Boards leave the etching chamber under a small extraction hood that stands over the rinse tray. We need the hood's outer wall, opposite the chamber.

Measure x from the chamber wall, y from the front wall's inner face and z from the tray's rim.

- It stands on a 5 mm lip: x 12 to 17, y 0 to 422, top at z 0. The lip is kept close to the wall so that the tray stays open.
- It meets the underside of a top plate at z 165. That plate reaches out to x 84, to hold an exhaust socket, and spans y 180 to 280.
- Slanted 5 mm sheets close front and rear. Their outer faces rise from y 0 to 180 and from y 422 to 280, and they end on this wall's inner face.

All neighbours are PVC. About 7 N of exhaust pipe rests on the top plate. The air carries warm ferric chloride mist. Thirty a year.

The lip is only 17 mm from the chamber wall, but the top plate reaches 84 mm. The wall therefore leans outward by 67 mm in 165 mm of height, 22° from vertical.

I rout it from 5 mm PVC sheet, which resists the mist and welds to its neighbours. Cut at this slant, its foot is 5.4 mm wide and sits on the 5 mm lip. The load asks for no more: 7 N on a top edge of 100 x 5 mm is about 0.01 MPa.

The outline is a trapezoid, 422 mm wide at the foot, 100 mm at the top and 178 mm along the slope. Its two sides slope differently, because the top plate is not central over the tray.

All four edges are bevelled. Foot and top come out level, so they seat flat on the lip and under the plate. The sides lie flush with the outer faces of the front and rear sheets, whose ends this wall covers. Square edges would leave wedge-shaped gaps and steps along the welds.

CAD program (build123d, mm):

```python
"""Hood face, laid flat: its outer face is z = 0, x runs along the foot from the front corner, and y up the slope.

The sizes below are places in the machine, where the brief's datum lies at (608, 15, 680)."""

import math
from build123d import *

Y = Vector(0, 1, 0)


def about(middle, half):
    return middle - half, middle + half


T = 10
THIN = 5
LENGTH = 925
LEDGE = 5
FRONT = LEDGE
REAR = 635
IN_FRONT = FRONT + T
INNER = 437
TRAY_RIM = 680
ROOF = 850
LANE = 245
HOOD_FOOT_X, HOOD_TOP_X, HOOD_TOP_Y, HOOD_Z = 625, 692, about(LANE, 50), ROOF - THIN


def facing(y):
    """A sheet drawn in (x, z), from y toward the front."""
    return Location(Plane.XZ.offset(-y))


def across(x):
    """A sheet drawn in (y, z), from x toward the right."""
    return Location(Plane.YZ.offset(x))


def leaning(foot, top, along):
    """A sheet whose outer face rises from foot to top, with a level edge along its x."""
    return Location(Plane(foot, along, along.cross(Vector(top) - Vector(foot))))


def outline(*points):
    """A closed outline through (u, v), or (u, v, corner radius)."""
    Polygon(*(p[:2] for p in points), align=None)
    for u, v, radius in (p for p in points if len(p) == 3):
        fillet(vertices().sort_by_distance((u, v, 0))[0], radius)


HOOD_FACE_PLACE = leaning((HOOD_FOOT_X, IN_FRONT, TRAY_RIM), (HOOD_TOP_X, IN_FRONT, HOOD_Z), Y)


def hood_strip(foot, top, inward):
    """Section of a slanted hood sheet with level edges, from its outer face's foot and top."""
    width = inward * THIN * math.hypot(top - foot, HOOD_Z - TRAY_RIM) / (HOOD_Z - TRAY_RIM)
    return [(foot, TRAY_RIM), (top, HOOD_Z), (top + width, HOOD_Z), (foot + width, TRAY_RIM)]


HOOD_FACE = hood_strip(HOOD_FOOT_X, HOOD_TOP_X, -1)
place = HOOD_FACE_PLACE
front_view = HOOD_FACE
end_view = [(IN_FRONT, TRAY_RIM), (INNER, TRAY_RIM), (HOOD_TOP_Y[1], HOOD_Z), (HOOD_TOP_Y[0], HOOD_Z)]

with BuildPart() as p:
    with BuildSketch(Plane(place.inverse() * facing(0))):
        outline(*front_view)
    extrude(amount=-REAR)
    with BuildSketch(Plane(place.inverse() * across(0))):
        outline(*end_view)
    extrude(amount=LENGTH, mode=Mode.INTERSECT)

result = p.part
```
